- Braces the right side of a small milling machine's column against its base; a mirrored brace stands on the left. Datum: column's front face (x = 0, rearward) and base's underside (y = 0, up).
- Column: x 0 to 30, from y = 30 up. Its side T-slot for M6 nuts runs at x = 15, with seats for 8 mm dowels at y = 60 and 285.
- Base: y 0 to 30, ending at x = 120. Side T-slot at y = 15; dowel seats at x = −78 and 82.
- The base's rails end at x = −79, their last screws at −98. No bare base may carry the column's moment.
- A rear panel leans forward 9.9° from (120, 30). Its M6 screws sit 15 to 240 mm up that line, every 45, and 6 mm outboard of the profiles.
- A saddle passes over at y = 75, as far back as x = −70.
- A foot of the machine crosses under base and brace from x = 17 to 77, its top at y = 0.
- Load: 245 N at the cutter, up to 440 mm above the base's top, shared by both braces.
- 20 a year.

The cut puts 245 × 0.44 = 108 N m on the column's foot, so 54 N m on each brace. It acts in the plane of the brace, so it loads the screws across, not along. The five column screws span 300 mm, which makes that about 180 N on each end one. The six base screws span 200 mm, which makes it 270 N.

I laser-cut the brace's outline from 12 mm 6061 plate, then machine its holes and ream those for the dowels. That thickness sinks an M6 head 7 mm and leaves 5 mm under it. It also takes the panel's M6 threads in its rear edge, with 3 mm of metal on each side.

The toe runs forward to x = −110, past the rails' last screws, so brace and rails overlap by 31 mm. Its top, at y = 70, passes 5 mm under the saddle. A sloping edge, rounded to 20 mm at both ends, leads from the toe into the upright part.

Six screws hold the base and five the column. Four 8 mm dowels, pressed into 7.97 mm holes, square the column; screws in T-slots alone could slip.

The brace's lower edge lies at y = 0.5, which leaves 0.5 mm over the foot, because the base dowels already set its height. Were it flush at y = 0, an edge cut 0.2 mm low would stand on the foot and keep the dowels out.

The model, in FreeCAD:

```python
"""Right gusset."""

import math
import FreeCAD as App
import Part
from FreeCAD import Vector


def grid(xs, ys):
    return [(x, y) for y in ys for x in xs]


def polar(radius, angle):
    return (radius * math.cos(math.radians(angle)), radius * math.sin(math.radians(angle)))


PITCH = {3: 0.5, 4: 0.7, 5: 0.8, 6: 1, 8: 1.25}
CLEARANCE = {3: 3.4, 4: 4.5, 5: 5.5, 6: 6.6, 8: 9}
COUNTERBORE = {3: 6, 5: 9.5, 6: 11}
SINK = 7  # usual depth of a counterbore
RUN_OUT = 3  # pitches drilled past a blind thread
BIG_DOWEL_TIGHT = 7.97
PROFILE_T = 30
BASE_L, BASE_FRONT = 750, -342
BASE_REAR = BASE_FRONT + BASE_L
COLUMN_Y = 288
GUSSET_T, GUSSET_H, GUSSET_TOP, GUSSET_R = 12, 432, 50, 2
GUSSET_FOOT = BASE_REAR - COLUMN_Y
GUSSET_LIFT = 0.5  # keeps the lower edge off the machine's foot, since the base dowels set the height
GUSSET_SLOPE = math.degrees(math.atan2(GUSSET_FOOT - GUSSET_TOP, GUSSET_H - PROFILE_T))
GUSSET_COLUMN_HOLES = [(PROFILE_T / 2, 100 + 75 * k) for k in range(5)]
GUSSET_TOE, GUSSET_TOE_H, GUSSET_KNEE, GUSSET_KNEE_R = 110, 70, 55, 20  # the toe runs forward under the saddle, past the last screws of the base's rails
GUSSET_BASE_HOLES = [(12 - GUSSET_TOE + 40 * k, PROFILE_T / 2) for k in range(6)]
GUSSET_BASE_DOWELS, GUSSET_COLUMN_DOWELS = grid((-78, 82), [PROFILE_T / 2]), grid([PROFILE_T / 2], (60, 285))  # they square the column
PANEL_THREAD = 11
PANEL_SCREWS_AT = [15 + 45 * k for k in range(6)]


def top(z):
    return App.Placement(Vector(0, 0, z), App.Rotation())


def drill(part, face, points, d, depth):
    down = face.Rotation.multVec(Vector(0, 0, -1))
    return part.cut([Part.makeCylinder(d / 2, depth, face.multVec(Vector(x, y, 0)), down) for x, y in points])


def tap(part, face, points, size, depth):
    """Blind threads with their tap drill."""
    part = drill(part, face, points, size, depth)
    return drill(part, face, points, size - PITCH[size], depth + RUN_OUT * PITCH[size])


def counterbore(part, face, points, size, sink=SINK):
    part = drill(part, face, points, COUNTERBORE[size], sink)
    return drill(part, face, points, CLEARANCE[size], GUSSET_T)


def outline(corners):
    """A face through corners (x, y, radius)."""
    points = [Vector(x, y, 0) for x, y, radius in corners]
    arcs = []
    for i, (x, y, radius) in enumerate(corners):
        corner = points[i]
        back = (points[i - 1] - corner).normalize()
        ahead = (points[(i + 1) % len(points)] - corner).normalize()
        half = back.getAngle(ahead) / 2
        inward = (back + ahead).normalize()
        reach = radius / math.tan(half)
        middle = corner + inward * (radius / math.sin(half) - radius)
        arcs.append((corner + back * reach, middle, corner + ahead * reach))
    edges = []
    for i, (start, middle, end) in enumerate(arcs):
        edges.append(Part.Arc(start, middle, end).toShape())
        edges.append(Part.LineSegment(end, arcs[(i + 1) % len(arcs)][0]).toShape())
    return Part.Face(Part.Wire(edges))


def gusset_edge():
    """The sloping rear edge; its y runs up the slope."""
    x, y = polar(1, GUSSET_SLOPE)
    rotation = App.Rotation(Vector(0, 0, -1), Vector(-y, x, 0), Vector(x, y, 0), "ZXY")
    return App.Placement(Vector(GUSSET_FOOT, PROFILE_T, GUSSET_T / 2), rotation)


corners = [(-GUSSET_TOE, GUSSET_TOE_H), (-GUSSET_TOE, GUSSET_LIFT), (GUSSET_FOOT, GUSSET_LIFT), (GUSSET_FOOT, PROFILE_T), (GUSSET_TOP, GUSSET_H), (0, GUSSET_H)]
knee = [(0, GUSSET_TOE_H + GUSSET_KNEE), (-GUSSET_KNEE, GUSSET_TOE_H)]
gusset = outline([(*c, GUSSET_R) for c in corners] + [(*c, GUSSET_KNEE_R) for c in knee]).extrude(Vector(0, 0, GUSSET_T))
gusset = counterbore(gusset, top(GUSSET_T), GUSSET_COLUMN_HOLES + GUSSET_BASE_HOLES, 6)
gusset = drill(gusset, top(GUSSET_T), GUSSET_COLUMN_DOWELS + GUSSET_BASE_DOWELS, BIG_DOWEL_TIGHT, GUSSET_T)
gusset = tap(gusset, gusset_edge(), grid([0], PANEL_SCREWS_AT), 6, PANEL_THREAD)

result = gusset
Part.show(result)
```
